Shoulder and elbow of an underwater manipulator each hinge on one of these, so 40 are needed a year.

Measured from the middle of the joint, two 8 mm aluminium plates stand with their inner faces at ±37 mm, bored 12 mm. Between them turns a boss with two flanged plastic bushes, 12 mm bore and 12 mm long, centred at about ±31 mm. Water is their only lubricant. At each end an M5 x 10 button screw with a washer, 15 mm across and 1 mm thick, keeps the part in place.

At the elbow a buoyancy pad covers the outside, with a pocket only 5 mm deep for whatever stands beyond the plate. The peak load is 2,800 N across the joint, shared by both sides; the joint swings slowly through up to 130 degrees. The part must push out for service after seasons in sea water.

Water-lubricated plastic bushes want a smooth counterface that does not rust, so the pin is turned from 316 bar.

At 11.95 mm it slides through plates and bushes by hand. Half the peak load, 1,400 N, acts about 10 mm from the plate's middle to the bush's middle: 1,400 x 10.25 = 14,350 N mm, over the 162 mm³ left round the M5 hole, is 88 MPa, against a yield of about 205 MPa. The bush sees 1,400 / (12 x 12) = 10 MPa.

The length is 90 mm, equal to the distance over the plates, so the ends are flush. Only washer and screw head then enter the 5 mm pocket.

Each end has an M5 thread 12 mm deep. The same threads take a puller screw if the pin is stuck. A 0.8 mm chamfer leads it past the bushes without shaving them.

The part in OpenSCAD (millimetres):

```openscad
// Arm pin. It lies along z from one end at z = 0; the middle of the joint is at z = 45.

$fn = 96;

SLIP = 0.05;
ARM_T = 8;
ARM_GAP = 74;
PIVOT = 12;
PITCH = 0.8;
eps = 0.01;

d = PIVOT - SLIP;
length = ARM_GAP + 2 * ARM_T;
thread = 5;
depth = 12;
lead = 0.8;

module drilled(d, depth) {
    translate([0, 0, -depth])
        cylinder(d = d, h = depth + eps);
}

// Blind threads, drilled two pitches deeper.
module tapped(d, depth) {
    drilled(d, depth);
    drilled(d - PITCH, depth + 2 * PITCH);
}

difference() {
    rotate_extrude()
        polygon([
            [0, 0],
            [d / 2 - lead, 0],
            [d / 2, lead],
            [d / 2, length - lead],
            [d / 2 - lead, length],
            [0, length]
        ]);

    translate([0, 0, length])
        tapped(thread, depth);
    mirror([0, 0, 1])
        tapped(thread, depth);
}
```
